- Job: the single point by which a crane-hung sheet lifter hangs from its hook.
- Datum: middle of the eye's foot. Forward means toward the sheet.
- It stands on a steel plate 96 mm wide and 104 mm long fore and aft. Bolt heads leave 52 mm free across the middle.
- The hook must bear 66 mm forward and 117 mm up, over the empty lifter's centre of mass. Its bow is 28 mm deep and 20 mm wide, with a 44 mm throat.
- Load: 5 kN, pulling upward, from 16° toward the operator to 8° toward the sheet.
- Keep clear of the sheet. In its worst position its face passes 133 mm forward at foot height and leans back 18° from there, up to 185 mm high.
- Indoors; 300 a year.

The hook's seat lies well forward of the foot, yet a leaning sheet passes close in front. That decides the outline.

I laser cut the eye from 12 mm S355 and weld it along an 84 mm foot. At the foot, the load's lever gives about 480 N m: 480,000 / 14,112 mm³ = 34 MPa, plus 5 MPa of pull.

The hook sits in a slot 30 mm wide and 60 mm long, which leaves room to thread the bow in. The slot leans 30° forward, nearly parallel to the front flank, and keeps 12 to 14 mm of steel there. The eye would hold even without that band: the limb behind the slot is 32 mm wide, and the load pulls at most 43 mm off its middle. That gives 5,000 x 43 / (12 x 32² / 6) = 105 MPa, plus 9 MPa of pull, about a third of the steel's 355 MPa yield.

The crown has a 38 mm radius. Its centre is set back 11 mm from the hook's seat, away from the sheet, which leaves 5 mm of clearance in the worst position. Centred on the seat, the crown would hit the sheet.

CAD program (CadQuery, mm):

```python
"""Lifting eye. x runs toward the sheet and y up, from the middle of its foot; z = 0 is one face of the plate."""

import math
import cadquery as cq

X = cq.Vector(1, 0, 0)
Y = cq.Vector(0, 1, 0)
SIDES = (-1, 1)
PLATE = 12
EYE_HOLE, EYE_FOOT = cq.Vector(66, 102, 0), 84  # the centre of the slot's upper end, from the middle of the foot
EYE_SLOT_W, EYE_SLOT_L, EYE_SLOT_LEAN, EYE_R, EYE_SET_BACK = 30, 60, 30, 38, 11


def tangent(point, centre, radius, side):
    """Where a line from this point touches a circle, on one side or the other."""
    ray = point - centre
    angle = math.atan2(ray.y, ray.x) + side * math.acos(radius / ray.Length)
    return centre + cq.Vector(math.cos(angle), math.sin(angle), 0) * radius


feet, crown = [X * (side * EYE_FOOT / 2) for side in SIDES], EYE_HOLE - X * EYE_SET_BACK
near, far = (tangent(foot, crown, EYE_R, side) for foot, side in zip(feet, SIDES))
top = crown + Y * EYE_R
lean = math.radians(EYE_SLOT_LEAN)
slot_middle = EYE_HOLE - cq.Vector(math.sin(lean), math.cos(lean), 0) * ((EYE_SLOT_L - EYE_SLOT_W) / 2)

eye = (
    cq.Workplane("XY")
    .moveTo(near.x, near.y)
    .lineTo(feet[0].x, feet[0].y)
    .lineTo(feet[1].x, feet[1].y)
    .lineTo(far.x, far.y)
    .threePointArc((top.x, top.y), (near.x, near.y))
    .close()
    .moveTo(slot_middle.x, slot_middle.y)
    .slot2D(EYE_SLOT_L, EYE_SLOT_W, 90 - EYE_SLOT_LEAN)
    .extrude(PLATE)
)

result = eye
```
